Design the piece that joins a small robot wheel to its gearmotor's shaft, such that the wheel can be taken off with a hand tool. With z = 0 on the wheel's flat face and z toward the motor, the 3 mm D shaft (2.5 mm over the flat) ends at z = 0 and the gearbox begins at z = 10.4; the wheel offers a central recess 5 mm wide and 1.2 mm deep, three pilot holes for 2.2 mm thread-forming screws, 6.4 mm deep, at 7.6 mm radius and 30°, 150° and 270°, and a raised ring 22.4 mm wide inside. It passes 0.02 N m in use and 0.06 N m at stall, carries 3.6 N from the floor 20 mm beyond the wheel's face, works indoors, and is made 8,000 times a year.

I mould a flange and boss in ABS. The flange is 22 mm wide and takes the three screws; a 4.75 mm pilot centres it in the wheel's recess. The boss ends at z = 8, which leaves 2.4 mm to the gearbox.

An M2 set screw on the shaft's flat makes the wheel removable. A thread in plastic would wear with each removal, so the screw runs in a steel nut, dropped into a slot beside the bore. Two crush ribs keep the nut there, and a vee floor sets it under the screw's hole, which is drilled after moulding.

At 0.03 N m the screw presses with 0.03 / (0.2 x 0.002) = 75 N. An M2 nut's chamfered face may be flat over only 3.1 mm, round the 2.4 mm hole, so it bears on at least 3 mm² of ABS, at up to 25 MPa. ABS yields at about 40 MPa but creeps under a steady load, so the screw should be drawn up again after the first day. The flat tip of an M2 set screw has a radius of 0.375 to 0.5 mm and resists 75 x 0.375 = 28 N mm to 75 x 0.5 = 37 N mm before the flat can tip off it. That is 1.4 to 1.9 times the torque in use, and at stall the D-shaped bore takes the rest.

The part in build123d (millimetres):

```python
"""Motor hub. The set screw's hole is drilled into the nut's slot."""

from math import cos, radians, sin, sqrt, tan
from build123d import *

TRACK_R = 95  # chassis centre to the middle of a wheel
MOTOR_R = 70.5  # chassis centre to the front of a gearbox
SHAFT_D, SHAFT_FLAT, SHAFT_L = 3, 2.5, 11
DRAFT = 1
ROOT_R = 0.4
HALF_T = 6.75  # a quarter of the wheel's 27
M2_CLEAR = 2.4
NUT_POCKET_AF = 4.1
NUT_GRIP_AF = 3.7  # between the crush ribs that keep the nut, 3.82 to 4 across its flats, in its pocket any way up
CRUSH_RIB_R, CRUSH_RAMP, CRUSH_RAMP_ANGLE = 0.4, 0.5, 20
DIMPLE_D = 5
LEAD_IN = 0.3
TAPPING_CLEAR = 2.6
HUB_D, HUB_L = 9.5, 8
FLANGE_D, FLANGE_T = 22, 2.8
HUB_SCREWS, HUB_SCREW_R, HUB_SCREW_ANGLE = 3, 7.6, 30  # two of the three
HUB_SCREW_SEAT_D, HUB_SCREW_SEAT_Z = 4.6, 1.6
HUB_PILOT_L, HUB_PILOT_PLAY = 1, 0.25
BORE_PLAY = 0.15  # on the N20's 3 mm D shaft
SET_SCREW_Z = 5  # from the flange's seat
NUT_WALL_Y = 2.8  # the set screw's nut lies in a slot over the flat, and bears on a wall this far from the axle
HUB_FLOOR = TRACK_R - 2 * HALF_T - MOTOR_R - SHAFT_L  # the shaft's end stops on the floor of the bore
WHEEL_NUT = (2, 4, 1.6)  # the set screw's nut, ISO 4032: thread, width across flats, height
UP = (Align.CENTER, Align.CENTER, Align.MIN)


def polar(radius, angle):
    return radius * cos(radians(angle)), radius * sin(radians(angle))


HUB_SCREW_ANGLES = [HUB_SCREW_ANGLE + k * 360 / HUB_SCREWS for k in range(HUB_SCREWS)]
HUB_SCREW_SPOTS = [polar(HUB_SCREW_R, angle) for angle in HUB_SCREW_ANGLES]


def crush_ribs(count, length, start_angle=0):
    """Vee ribs that stand on z = 0 about a nut's flats, each with a ramp at its top."""
    with BuildPart() as vees:
        with BuildSketch(Plane.XY.offset(length - CRUSH_RAMP)) as sections:
            with PolarLocations(NUT_GRIP_AF / 2 + CRUSH_RIB_R, count, start_angle):
                RegularPolygon(CRUSH_RIB_R, 4)
        extrude(amount=CRUSH_RAMP - length)
        extrude(sections.sketch, amount=CRUSH_RAMP, taper=CRUSH_RAMP_ANGLE)
    return vees.part


def shaft_section(play=0):
    """The N20's D shaft, its flat toward +y."""
    with BuildSketch() as section:
        Circle((SHAFT_D + play) / 2)
        with Locations((0, SHAFT_FLAT - SHAFT_D / 2 + play / 2)):
            Rectangle(2 * SHAFT_D, SHAFT_D, align=(Align.CENTER, Align.MIN), mode=Mode.SUBTRACT)
    return section.sketch


def moulded_hub():
    """The flange seats on z = 0, and the boss points to the motor. The nut's slot opens beside the bore; its vee floor sets the nut under the screw's hole."""
    pilot, lean, bore = (DIMPLE_D - HUB_PILOT_PLAY) / 2, tan(radians(DRAFT)), shaft_section(BORE_PLAY)
    flat, side, corner = SHAFT_FLAT - (SHAFT_D - BORE_PLAY) / 2, NUT_POCKET_AF / 2, WHEEL_NUT[1] / sqrt(3)
    vee_tip, vee_top = SET_SCREW_Z - corner, SET_SCREW_Z - corner + side * tan(radians(30))
    vees = crush_ribs(2, 1.5 * corner + CRUSH_RAMP)  # their ramps start above the nut's flats
    with BuildPart() as hub:
        with BuildSketch(Plane.XZ) as profile:
            Polygon((0, -HUB_PILOT_L), (pilot - LEAD_IN, -HUB_PILOT_L), (pilot, LEAD_IN - HUB_PILOT_L), (pilot, 0), (FLANGE_D / 2 - FLANGE_T * lean, 0),
                    (FLANGE_D / 2, FLANGE_T), (HUB_D / 2, FLANGE_T), (HUB_D / 2 - (HUB_L - FLANGE_T) * lean, HUB_L), (0, HUB_L), align=None)
            fillet(profile.vertices().filter_by(lambda v: pilot < v.X < FLANGE_D / 2 - lean), ROOT_R)
        revolve(axis=Axis.Z)
        extrude(Pos(0, 0, HUB_FLOOR) * bore, amount=HUB_L, mode=Mode.SUBTRACT)
        with BuildSketch(Plane.XZ.offset(-NUT_WALL_Y)):
            Polygon((0, vee_tip), (side, vee_top), (side, HUB_L), (-side, HUB_L), (-side, vee_top), align=None)
        extrude(amount=NUT_WALL_Y - flat, mode=Mode.SUBTRACT)
        chamfer(hub.faces().sort_by(Axis.Z)[-1].inner_wires()[0].edges(), LEAD_IN)
        with Locations((0, NUT_WALL_Y - WHEEL_NUT[2] / 2, vee_tip)):
            add(vees)
        with Locations(*HUB_SCREW_SPOTS):
            Cylinder(TAPPING_CLEAR / 2, FLANGE_T, align=UP, mode=Mode.SUBTRACT)
            with Locations((0, 0, HUB_SCREW_SEAT_Z)):
                Cylinder(HUB_SCREW_SEAT_D / 2, FLANGE_T, align=UP, mode=Mode.SUBTRACT)
    return hub.part


blank = moulded_hub()
with BuildPart() as hub:
    add(blank)
    with Locations((0, NUT_WALL_Y, SET_SCREW_Z)):
        Cylinder(M2_CLEAR / 2, HUB_D / 2, rotation=(-90, 0, 0), align=UP, mode=Mode.SUBTRACT)

result = hub.part
```
